Needed: 5,000 shafts a year for a 12 V instrument motor. The shaft carries a moulded hub with the winding, and drives a pinion. All positions are millimetres from the output tip.

- Pinion: 3 mm bore, 0.6 mm keyway centred at 5, 3.6 mm over shaft and key; M3 x 0.35 nut on the first 3 mm.
- Pressed collar: 3 mm nominal, 7.5 to 10.2.
- Front bearing: 3 mm bore, 10.2 to 13.2; it locates the shaft.
- Fixed guide tube: 4 mm bore, 13.2 to 38.5. The winding has 0.15 mm of air on each side, and the shaft must guide it in.
- Plastic hub: moulded on between 39 and 47, flush with the shaft behind it.
- Rear bearing: 3 mm bore, 51 to 54, which must slide on and off by hand; end plate at 54.5.
- Loads: 5 N sideways at 5, and 5 mN m.
- Dry indoor air.

Bearing fits and a keyed pinion call for a hard, true surface, and the shaft gets no plating. Stainless 420 is turned, hardened and tempered, then ground.

The shaft is 3 mm to 13.2 mm from the tip, where a shoulder meets the bearing's inner ring. The body behind it is 3.85 mm, leaving 0.075 mm a side in the guide tube. That is half the winding's air, so the shaft touches first.

Between 39 and 47 mm a 2.5 mm neck holds the hub endways, and a knurl takes the torque. The rear journal is 2.99 mm, so its bearing slides. It ends at 53.9 mm, clear of the end plate.

The side load bends the shaft most at the front bearing: 5 N x 6.7 mm / 2.65 mm³ = 13 MPa. The key's slot is cut 0.7 mm deep with a 6 mm cutter, which leaves a curved floor.

The part in CadQuery (millimetres):

```python
"""Shaft. The output tip is at z = -10, so z is the brief's position less 10."""

import cadquery as cq

BODY_END = 46
RECESS_END = 0.2
LEAD_IN = 0.3
CAP_SCREW = (3, 1, 4)  # DIN 84
BEARING_BORE = 3
BEARING_W = 3
JOURNAL_PLAY = 0.01
WAVE_FITTED = 0.5
FRONT_BEARING_END = RECESS_END + BEARING_W
CAP_T = 0.5
MAGNET_L = 23
MAGNET_AT = 5.5
MAGNET_END = MAGNET_AT + MAGNET_L
AIR_GAP = 0.15
STEM_BORE = 4
WALL_END = BODY_END - CAP_SCREW[1] - CAP_T
REAR_BEARING_AT = WALL_END - WAVE_FITTED - BEARING_W
SHAFT_D = BEARING_BORE
TIP_AT = -10
CENTRE_D = 1
KEY_W = 0.6
KEY_FROM_TIP = 5
KEY_CUTTER_D, KEY_DEPTH = 6, 0.7
KEY_CENTRE = SHAFT_D / 2 - KEY_DEPTH + KEY_CUTTER_D / 2
SHAFT_BODY_D = STEM_BORE - AIR_GAP  # its play in the guide tube is half of the winding's air
NECK_D, NECK_END, SHOULDER_EDGE = 2.5, 37, 0.05  # the neck is knurled under the hub
SHAFT_END = REAR_BEARING_AT + BEARING_W - 0.1
HUB_AT = MAGNET_END + 0.5

journal = SHAFT_D - JOURNAL_PLAY
corners = [  # (diameter, z)
    (0, TIP_AT + CENTRE_D / 2),
    (CENTRE_D, TIP_AT),
    (SHAFT_D - 2 * LEAD_IN, TIP_AT),
    (SHAFT_D, TIP_AT + LEAD_IN),
    (SHAFT_D, FRONT_BEARING_END),
    (SHAFT_BODY_D, FRONT_BEARING_END),
    (SHAFT_BODY_D, HUB_AT),
    (NECK_D, HUB_AT),
    (NECK_D, NECK_END),
    (SHAFT_BODY_D, NECK_END),
    (SHAFT_BODY_D, REAR_BEARING_AT - SHOULDER_EDGE),
    (SHAFT_BODY_D - 2 * SHOULDER_EDGE, REAR_BEARING_AT),
    (journal, REAR_BEARING_AT),
    (journal, SHAFT_END - LEAD_IN),
    (journal - 2 * LEAD_IN, SHAFT_END),
    (0, SHAFT_END),
]
shaft = (
    cq.Workplane("XZ")
    .polyline([(d / 2, z) for d, z in corners])
    .close()
    .revolve(360, (0, 0), (0, 1))
)

key_cutter = (
    cq.Workplane("XZ")
    .center(KEY_CENTRE, TIP_AT + KEY_FROM_TIP)
    .circle(KEY_CUTTER_D / 2)
    .extrude(KEY_W / 2, both=True)
)

result = shaft.cut(key_cutter)
```
